This conductor joins a spring jaw to a cable lug and carries 225 A continuously in a closed, dry box. Each product has two, so 3,000 a year.

Datum: the front end of the jaw's root, on the jaw's mid-plane. Measure y backwards and z square to the mid-plane.
- Jaw: two copper leaves, 34 mm wide, clamp the conductor from both sides with their inner faces 5 mm apart, from y 0 to 34. M6 bolts pass at y 9 and 25.
- Lug: 28 mm wide, it sits on a face at y 49 that looks backwards, centred at z 34, with an M8 bolt.
- Housing: a moulded seat supports the conductor at y 44. A moulded cover holds it down from behind, and needs about 5 mm of conductor beyond the lug's far edge.
- The pocket is 36 mm wide.

Plugging in pushes or pulls the conductor along y with about 120 N.

Flat bar is the natural stock: copper ETP, 30 x 5 mm, cut, bent once and drilled, then tinned for the bolted joints. Its thickness matches the gap between the leaves, and its width leaves 3 mm a side in the pocket.

The full section is 150 mm², or 1.5 A/mm². Beside a 6.6 mm bolt hole 117 mm² remains, or 1.9 A/mm², over a short length where the leaves share the current.

The bar turns 90 degrees with an inside radius of 5 mm, one thickness. The foot's faces then lie at y 44 and 49, against the seat and the lug. The foot runs to z 53, which is 5 mm past the lug, so the cover can hold its toe. The push then goes into the mouldings and not into the lug's bolt. The lug's hole is 9 mm, which leaves room to set the jaw before tightening.

The part in OpenSCAD (millimetres):

```openscad
// Short strap.

$fn = 96;
eps = 0.01;

ROOT_BOLTS = [9, 25];
STRAP_W = 30;
STRAP_T = 5;
STRAP_REACH = 44;
TOE = 5;  // the toe reaches past the lug, under the moulded cover
SHORT_FOOT = 34;
PHASE_WIDTH = 28;
CLEAR_6 = 6.6;
CLEAR_8 = 9;

foot = SHORT_FOOT;

knee = STRAP_REACH + STRAP_T / 2;

function arc(c, r, from, to, n = $fn / 4) =
    [for (i = [0:n]) let (a = from + (to - from) * i / n) c + r * [cos(a), sin(a)]];

// Section of sheet bent up at x = knee about its middle line, with inside radius r.
module bent(knee, top, t, r) {
    c = [knee - r - t / 2, r + t / 2];
    polygon(concat(
        [[0, -t / 2]],
        arc(c, r + t, -90, 0),
        [[knee + t / 2, top], [knee - t / 2, top]],
        arc(c, r, 0, -90),
        [[0, t / 2]]
    ));
}

difference() {
    rotate([90, 0, 90])
        linear_extrude(STRAP_W, center = true)
            bent(knee, foot + PHASE_WIDTH / 2 + TOE, STRAP_T, STRAP_T);

    for (y = ROOT_BOLTS)
        translate([0, y, 0])
            cylinder(h = STRAP_T + 2 * eps, d = CLEAR_6, center = true);

    translate([0, STRAP_REACH - eps, foot])
        rotate([-90, 0, 0])
            cylinder(h = STRAP_T + 2 * eps, d = CLEAR_8);
}
```
